A wet pump bay at the stern of a small ASA boat must be parted from the dry bay ahead, with water held back up to 200 mm above the keels. At this station the hull's inside floor rises aft at 30° and reaches z 43 at the wall's aft face; the flanks run from about y ±264 there to ±285 at z 200, a central tunnel has its crown at z 66, about 154 wide, and a flange closes the top at z 289. Cable ducts 50 wide pass at y ±235, undersides at z 200. Four 8 mm tubes cross at z 241, y 16, 48, 80 and -158, and a 3 mm lead at y -158, z 220; an equipment shelf hangs on M4 bolts at z 168, y ±50 and ±140, with about 40 N in waves. The yearly need is 100.

Water to z 200 over a floor at z 43 is a head of 157 mm, or 1.5 kPa. That is a light load, so a flat plate of 5 mm ASA, routed and glued all round to the ASA hull, will do. It isn't laser cut, as that melts the edges of ASA and gives off hydrogen cyanide.

Because the floor rises aft, the outline is taken at the plate's aft face, where the hull is tightest. The forward edge then stands slightly clear, and glue fills the wedge.

The full-width part ends at z 200 in two shoulders, which carry the ducts. Above them the plate is 392 mm wide and stops 1 mm under the flange.

All tube and lead holes lie above the shoulders, so they need no seal. They are 14 and 9 mm across, 3 mm clear all round. Only the four 4.5 mm bolt holes lie below the water limit, and they need sealant under the bolts' heads.

The model, in build123d:

```python
"""Aft bulkhead. Watertight up to its shoulders."""

import functools
import math
from build123d import *

WALL = 4
SEAM_Z = 210
STERN_X, DECK_STERN_X, KEEL_STERN_X = 556, 507, 542
DECK_Z = 303
DECK_SLOPE = 1.5
DECK_STERN_Z = 290
SEAM = [(600, 278), (355, 290), (90, 291), (-177, 288), (-300, 269), (-396, 230), (-470, 167), (-521, 94), (-547, 42), (-556, 0)]
KEEL_EDGE = [(600, 256), (355, 262), (110, 260), (-40, 246), (-120, 222), (-180, 184), (-225, 134), (-256, 78), (-270, 36), (-275, 0)]
COUNTER_Z, RAMP_X, COUNTER_X = 106, 190, 370  # the flat over the thrusters
TUNNEL_Z, TUNNEL_CROWN, TUNNEL_FOOT = 62, 75, 125  # between the twin hulls
BULKHEAD_T, BULKHEAD_X, BULKHEAD_GAP, SHOULDER_Y, SHOULDER_Z = 5, (5, 250), 1.5, 196, 200
WELL_T = 3
LANCE_PORT_Y = -158
LANCE_LEAD_Z = 220
GROMMET_WALL, THIN_LEAD_D = 3, 3
SHELF_BOLTS = (-140, -50, 50, 140)
SHELF_BOLT_Z = 168
FILL_Z = 241
WELL_PORT_Y = (16, 48, 80)
TUBE_D = 8


def tan(degrees):
    return math.tan(math.radians(degrees))


def both(half):
    return half + [(x, -y) for x, y in reversed(half) if y]


def facing(point, normal, x_dir=None):
    return Plane(point, x_dir=x_dir, z_dir=normal).location


SPOTS = [k / 48 for k in range(49)]


def plan(half, z):
    """The fair curve through a half plan and its mirror image."""
    steps = [math.dist(a, b) for a, b in zip(both(SEAM), both(SEAM)[1:])]
    return Edge.make_spline([Vector(x, y, z) for x, y in both(half)], parameters=[sum(steps[:k]) / sum(steps) for k in range(len(steps) + 1)]).geom_adaptor()


def closed(points):
    return Wire([Edge.make_spline(points, parameters=SPOTS), Edge.make_line(points[-1], points[0])])


def flank(low, z0, high, z1, inset, start, end):
    """The body between two plans, from height start to end, inset square to its skin."""
    a, b, wires = plan(low, z0), plan(high, z1), []
    for z in (start, end):
        f, points = (z - z0) / (z1 - z0), []
        for u in SPOTS:
            p, q = Vector(a.Value(u)), Vector(b.Value(u))
            way = (Vector(a.DN(u, 1)) * (1 - f) + Vector(b.DN(u, 1)) * f).normalized()
            out = Vector(way.Y, -way.X, 0)
            points.append(p * (1 - f) + q * f - out * inset * math.hypot(1, (q - p).dot(out) / (z1 - z0)))
        wires.append(closed(points))
    return Solid.make_loft(wires, ruled=True)


def transom(y, z):
    """A place on the transom, below or above the seam, looking aft."""
    x0, z0 = (KEEL_STERN_X, 0) if z < SEAM_Z else (DECK_STERN_X, DECK_STERN_Z)
    lean = (STERN_X - x0) / (SEAM_Z - z0)
    return facing((x0 + lean * (z - z0), y, z), (1, 0, -lean), (0, 1, 0))


def creases(solid, low, high):
    """The sharp edges between two heights."""
    beside = {}
    for face in solid.faces():
        for edge in face.edges():
            beside.setdefault(edge, []).append(face)
    return [e for e, f in beside.items() if len(f) == 2 and low < (p := e.position_at(0.5)).Z < high and f[0].normal_at(p).dot(f[1].normal_at(p)) < 0.995]


@functools.cache
def hull_form(inset):
    """The twin hull as a solid: its skin at inset 0, its inside at the wall's thickness."""
    top, ramp = SEAM_Z + 5, math.degrees(math.atan2(COUNTER_Z, COUNTER_X - RAMP_X))
    lean = math.degrees(math.atan2(TUNNEL_FOOT - TUNNEL_CROWN, TUNNEL_Z))
    shift, crown = inset * tan(ramp / 2), TUNNEL_CROWN + inset * tan(45 - lean / 2)
    foot = crown + (TUNNEL_Z + inset + 20) * tan(lean)
    with BuildPart() as form:
        add(flank(KEEL_EDGE, 0, SEAM, SEAM_Z, inset, inset, top))
        split(bisect_by=Plane(transom(0, 0)).offset(-inset), keep=Keep.BOTTOM)
        with BuildSketch(Plane.XZ):
            Polygon((RAMP_X - shift - 20 / tan(ramp), inset - 20), (700, inset - 20), (700, COUNTER_Z + inset), (COUNTER_X - shift, COUNTER_Z + inset), align=None)
        extrude(amount=400, both=True, mode=Mode.SUBTRACT)
        for x, radius in ((RAMP_X, 120 - inset), (COUNTER_X, 30 + inset)):
            fillet([e for e in form.edges() if abs(e.center().Y) < 1 and abs(e.center().X - x) < 5], radius)
        fillet([e for e in creases(form.part, COUNTER_Z + 20, SEAM_Z) if e.center().X > KEEL_STERN_X - 10], 24 - inset)
        fillet(creases(form.part, -1, SEAM_Z), 16 - inset)
        with BuildSketch(Plane.YZ) as tunnel:
            Polygon((-foot, -20), (foot, -20), (crown, TUNNEL_Z + inset), (-crown, TUNNEL_Z + inset), align=None)
            fillet(tunnel.vertices().group_by(Axis.Y)[-1], 25 + inset)
        extrude(amount=600, both=True, mode=Mode.SUBTRACT)
        fillet(creases(form.part, -1, SEAM_Z), 12 - inset)
    return form.part


WELL_WAYS = [(y, FILL_Z, TUBE_D) for y in (*WELL_PORT_Y, LANCE_PORT_Y)] + [(LANCE_PORT_Y, LANCE_LEAD_Z, THIN_LEAD_D)]


def bulkhead(x, section_x, holes):
    """The hull's section, carried up to the well's flange. It stands on the hull's floor, and glue fills the gap to the flanks. In the flat, x is the boat's y."""
    top = DECK_Z - WALL - WELL_T - (x + BULKHEAD_T) * tan(DECK_SLOPE) - 1
    cut = Plane.YZ.offset(section_x)
    shape = Pos(0, 0.1 - BULKHEAD_GAP) * cut.to_local_coords(section(hull_form(WALL + BULKHEAD_GAP), cut, mode=Mode.PRIVATE).face())
    with BuildPart() as plate:
        with BuildSketch() as outline:
            add(Face(shape.outer_wire()) if shape.normal_at().Z > 0 else -Face(shape.outer_wire()))
            split(bisect_by=Plane.XZ.offset(-SHOULDER_Z))
            with Locations((0, SHOULDER_Z)):
                Rectangle(2 * SHOULDER_Y, top - SHOULDER_Z, align=(Align.CENTER, Align.MIN))
            fillet([v for v in outline.vertices() if abs(abs(v.X) - SHOULDER_Y) < 0.1 and v.Y > SHOULDER_Z - 1], 12)
            for y, z, d in holes:
                with Locations((y, z)):
                    Circle(d / 2, mode=Mode.SUBTRACT)
        extrude(amount=BULKHEAD_T)
    return plate.part


tubes = [(y, z, d + 2 * GROMMET_WALL) for y, z, d in WELL_WAYS]

result = bulkhead(BULKHEAD_X[1], BULKHEAD_X[1] + BULKHEAD_T, tubes + [(y, SHELF_BOLT_Z, 4.5) for y in SHELF_BOLTS])
```
